Close the underside of a toy's gearbox, 60 × 36 mm, and keep its drive in place. Measure from the box's front face, mid-plane and rim.
- Crankshaft, 2 mm: 12.5 back, 2.5 above the rim, in notches of the side walls that open downward through slots 5.9 wide.
- Countershaft, 2 mm: 23.7 back, 8 above, in downward-open pockets whose inner walls stand 7.9 to 9 either side of the middle, with slots 2.2 wide for the shaft.
- Gear on the crankshaft: 20.8 across, 2 wide, centred 5 to the right.
- Motor: 29.6 to 54.6 back, its lower flat 7.1 below the rim; a terminal block at its rear hangs 1.4 lower. The worm on its shaft, 7 across, lies 19.6 to 27.6 back and reaches 3 below the rim.
- Screw bosses, which end level with the rim: 17 back at ±12.2 and 45 back at ±14, for 2.2 mm screws with 4.2 heads.

From 49 back the rim is 4.5 lower. A fluted bay 16 wide in the rear wall needs closing below. A child fits the cover. We need 100,000 a year.

The cover has to be a lid, a motor rest and four bearing caps at once, so I mould it in ABS as one shell with 1.5 mm walls.

Its floor steps down in terraces to follow what lies inside. The pad under the motor has its inner face exactly on the can's flat. It carries the motor and keeps it from turning, but does not clamp it: the screws pull on their bosses, and the cradle above the can leaves 0.05 mm. Behind the pad a deeper band clears the terminal block, and a round bulge gives the gear about 0.5 mm all round.

Two tabs, 5.7 wide, fill the slots of the side walls and end 0.1 below the crankshaft. Two fingers, about 10 mm tall, reach up to the countershaft with the same gap. The shafts can turn but not drop out.

Each screw sits in a cup with a 1.4 mm floor that lands on its boss, so the head pulls straight on the boss and does not bend the shell. A small fluted tongue at the rear closes the bay.

CAD program (FreeCAD, mm):

```python
"""Gearbox cover, as it sits under the box: x runs back, y to the right, z up.
The origin is the toy's front axle, so the box's front face lies at x = 24 and its rim at z = -9.5."""

import math
import FreeCAD as App
import Part
from FreeCAD import Vector

WALL = 1.5
DRAFT = 1
RIB_DRAFT = 0.7
PLAY = 0.2  # the cover's set-back from the box's nominal faces
O = (36.5, -7)
DECK_Z = 13
NOSE_W = 46
DECK_W = 36
BOX_X = (24, 84)
BOX_RIM_Z = -9.5
BOX_STEP_X = 73
BOX_STEP_Z = -14
BOX_R = 2.5
BAY_WINDOW, FLUTE_D, FLUTE_PITCH = (2.6, 16), 3, 4.5  # the fluted bay in the rear wall
MODULE = 0.5
GEAR_TEETH = 40
PINION_TEETH = 10
WHEEL_TEETH = 18
WORM_PITCH_D = 6
GEAR_Y = 5
GEAR_T = 2
SHAFT_NOTCH = 2.2
MESH_ANGLE = 26
POCKET = (5.4, 5.4)
POCKET_Y = 10.6
TAB_W, FINGER = 5.7, (1.9, 1.8)
MOTOR_FLATS = 15.1
SCREW_CLEAR_D, COUNTERBORE_D, CUP_D, CUP_FLOOR = 2.4, 4.8, 7.4, 1.4
BOX_SCREWS = [(x, side * y) for x, y in ((41, 12.2), (69, 14)) for side in (-1, 1)]
COVER_Z, COVER_STEP_X, COVER_STEP_Z, PAD_W, BAND_X, BAND_W, BAND_Z = -14.4, 51.5, -16.5, 20, 73, 30, -20


def polar(centre, radius, angle):
    return centre[0] + radius * math.cos(math.radians(angle)), centre[1] + radius * math.sin(math.radians(angle))


def slope(angle):
    return math.tan(math.radians(angle))


G = polar(O, MODULE * (GEAR_TEETH + PINION_TEETH) / 2, MESH_ANGLE)
MOTOR_Z = G[1] - (MODULE * WHEEL_TEETH + WORM_PITCH_D) / 2


def span(x0, x1, width, z, radius=0):
    """A rectangle from x0 to x1, centred across."""
    y = width / 2
    if not radius:
        corners = [Vector(x1, y, z), Vector(x0, y, z), Vector(x0, -y, z), Vector(x1, -y, z)]
        return Part.makePolygon(corners + corners[:1])
    r = radius
    centres = [(x1 - r, y - r), (x0 + r, y - r), (x0 + r, r - y), (x1 - r, r - y)]
    edges = []
    for i, centre in enumerate(centres):
        start = 90 * i
        edges.append(Part.makeCircle(r, Vector(*centre, z), Vector(0, 0, 1), start, start + 90))
        p = polar(centre, r, start + 90)
        q = polar(centres[(i + 1) % 4], r, start + 90)
        edges.append(Part.makeLine(Vector(*p, z), Vector(*q, z)))
    return Part.Wire(edges)


def rib(x, y, length, width, z0, z1, draft=RIB_DRAFT):
    """A rib that grows from z0 and has its sizes at its tip, z1."""
    grow = 2 * abs(z1 - z0) * slope(draft)
    root = span(-(length + grow) / 2, (length + grow) / 2, width + grow, z0)
    tip = span(-length / 2, length / 2, width, z1)
    return Part.makeLoft([root, tip], True, True).translated(Vector(x, y, 0))


def post(x, y, diameter, z0, z1, draft=RIB_DRAFT):
    """A round boss or core pin that grows from z0 and has its diameter at its tip, z1."""
    height = z1 - z0
    return Part.makeCone(diameter / 2 + height * slope(draft), diameter / 2, height, Vector(x, y, z0))


def cover_step(inset, x0, x1, width, z0, z1, edge):
    """One terrace of the gearbox cover, or with inset the room inside it."""
    radius = max(BOX_R - inset, 1.2)
    bottom = z1 + inset
    chamfer = edge - 0.5 * inset
    knee = bottom + chamfer * math.cos(math.radians(DRAFT))  # where the drafted wall meets the chamfer
    sections = []
    for z, d in (
        (z0, 0),
        (knee, (z0 - knee) * slope(DRAFT)),
        (bottom, (z0 - bottom) * slope(DRAFT) + chamfer),
    ):
        sections.append(span(x0 + inset + d, x1 - inset - d, width - 2 * (inset + d), z, radius - d))
    return Part.makeLoft(sections, True, True)


def gear_bulge(inset):
    r, half = MODULE * (GEAR_TEETH + 2) / 2 + 0.4 + WALL - inset, GEAR_T / 2 + 0.6 + WALL - inset
    points = [(0, -half - 0.6), (r - 0.5, -half), (r, -half + 0.5), (r, half - 0.5), (r - 0.5, half), (0, half + 0.6)]
    profile = Part.makePolygon([Vector(x, y, 0) for x, y in points + points[:1]])
    bulge = Part.Face(profile).revolve(Vector(0, 0, 0), Vector(0, 1, 0), 360)
    top = COVER_Z + WALL / 2 + inset - O[1]
    bulge = bulge.cut(Part.makeBox(3 * r, 3 * r, 3 * r, Vector(-1.5 * r, -1.5 * r, top)))
    return bulge.translated(Vector(O[0], GEAR_Y, O[1]))


def cover_form(inset=0):
    x0, x1, width = BOX_X[0] + PLAY, BOX_X[1] - PLAY, DECK_W - 2 * PLAY
    form = cover_step(inset, x0, COVER_STEP_X + 8, width, BOX_RIM_Z, COVER_Z, 1)
    for part in (
        cover_step(inset, COVER_STEP_X, x1, width, BOX_RIM_Z, COVER_STEP_Z, 1),
        cover_step(inset, COVER_STEP_X + 0.3, BAND_X + 6, PAD_W, COVER_Z + 1, MOTOR_Z - MOTOR_FLATS / 2 - WALL, 1.3),
        cover_step(inset, BAND_X - 1.2, x1 - 0.3, BAND_W, COVER_Z + 1, BAND_Z, 1.3),
        gear_bulge(inset),
    ):
        form = form.fuse(part).removeSplitter()
    return form


cover = cover_form().cut(cover_form(WALL))
cover = cover.cut(Part.makeBox(DECK_W, NOSE_W, DECK_Z, Vector(BOX_STEP_X - PLAY, -NOSE_W / 2, BOX_STEP_Z)))

# closes the fluted bay
bay_x = BOX_X[1] - 0.2
window = span(bay_x - BAY_WINDOW[0] / 2, bay_x + BAY_WINDOW[0] / 2, BAY_WINDOW[1], BOX_STEP_Z - WALL, 0.5)
bay = Part.Face(window).extrude(Vector(0, 0, WALL))
flutes = [
    Part.makeCylinder(FLUTE_D / 2, WALL, Vector(bay_x + 0.9, i * FLUTE_PITCH, BOX_STEP_Z - WALL))
    for i in (-1, 0, 1)
]
cover = cover.fuse(bay.multiFuse(flutes).removeSplitter()).removeSplitter()

for x, y in BOX_SCREWS:
    floor = (COVER_Z if x < COVER_STEP_X else COVER_STEP_Z) + WALL - 0.3
    cover = cover.fuse(post(x, y, CUP_D - 0.3, floor, BOX_RIM_Z)).removeSplitter()
    cover = cover.cut(post(x, y, COUNTERBORE_D, BAND_Z, BOX_RIM_Z - CUP_FLOOR))
    cover = cover.cut(Part.makeCylinder(SCREW_CLEAR_D / 2, CUP_FLOOR, Vector(x, y, BOX_RIM_Z - CUP_FLOOR)))

for side in (-1, 1):  # tabs and fingers that close the shafts' bearings
    tab_y = side * (DECK_W / 2 - PLAY - WALL / 2)
    tab = Part.makeBox(
        TAB_W, WALL, O[1] - SHAFT_NOTCH / 2 - BOX_RIM_Z, Vector(O[0] - TAB_W / 2, tab_y - WALL / 2, BOX_RIM_Z)
    )
    finger = rib(
        G[0], side * (POCKET_Y - POCKET[1] / 2 + FINGER[1] / 2), *FINGER, COVER_Z + WALL, G[1] - SHAFT_NOTCH / 2
    )
    cover = cover.fuse(tab).fuse(finger).removeSplitter()

result = cover
Part.show(result)
```
